Five air and vacuum lines to a robot's gripping tool need a fixed junction at the wrist, so that the moulder can change tools without touching the robot's own hoses. It sits on the outer face of an upright aluminium side plate, 48 mm wide and 10 mm thick, whose middle line has more than 100 mm of free height. Supply hoses arrive from behind and tool hoses leave to the front, both parallel to the plate. All use M5 push-in fittings, up to 10 mm across flats, with 4 mm of thread and a 2.5 mm bore. Pressure is 5 bar at most, and the arm accelerates at 15 m/s². The run is 200 pieces a year.

Straight passages are enough: each line enters at the back and leaves at the front. I saw a 96 mm length of 20 x 14 mm flat bar in 6061 and tap five M5 holes right through its 20 mm width. Their 4.2 mm core is wider than the fittings' 2.5 mm bore, so the block does not throttle the flow, and one tapping pass makes both ports of a line.

A fitting with 10 mm flats measures 11.5 mm across corners. At a pitch of 14 mm, neighbours keep 2.5 mm between them. The holes run 7 mm above the side plate, which leaves 1.2 mm under the corners.

Two 4.5 mm holes, 84 mm apart, take M4 screws into the side plate. They stand outside the row, 14 mm beyond the last passage, so no screw crosses an air line.

A bare bar would join none of the five lines and could not be screwed on, so the model below cuts all seven holes: the five M5 threads, drawn at their 5 mm major diameter, through the 20 mm width, at 0, ±14 and ±28 mm from the middle of its length and 7 mm above the face that lies on the side plate, and the two 4.5 mm holes through the 14 mm thickness, at ±42 mm and in the middle of the width.

The model, in build123d:

```python
"""Fitting bank. It lies on the side plate's outer face at z = 0, and x runs up the plate."""

from collections import defaultdict
from functools import cache
from build123d import *

CUT = Mode.SUBTRACT
BANK_T = 14
BANK_W = 20
BANK_H = 96
BANK_PITCH = 14
SCREW_X = 42


def drill(piece):
    """Cuts the holes that HOLES lists for this piece. Threads stand at their major diameter."""
    tools = [Solid.make_cylinder(d / 2, depth, Plane(at, z_dir=way)) for at, way, d, depth in HOLES[piece]]
    if tools:
        add(tools, mode=CUT)


@cache
def make_fitting_bank():
    with BuildPart() as part:
        Box(BANK_H, BANK_W, BANK_T, align=(Align.CENTER, Align.CENTER, Align.MIN))
        drill("Fitting bank")
    return part.part


HOLES = defaultdict(list)  # where a hole starts, which way it runs, its diameter and its depth
HOLES["Fitting bank"] += [((k * BANK_PITCH, -BANK_W / 2, BANK_T / 2), (0, 1, 0), 5, BANK_W) for k in range(-2, 3)]  # M5 right through, one for each line
HOLES["Fitting bank"] += [((x, 0, BANK_T), (0, 0, -1), 4.5, BANK_T) for x in (-SCREW_X, SCREW_X)]  # for M4 screws into the side plate

result = make_fitting_bank()
```
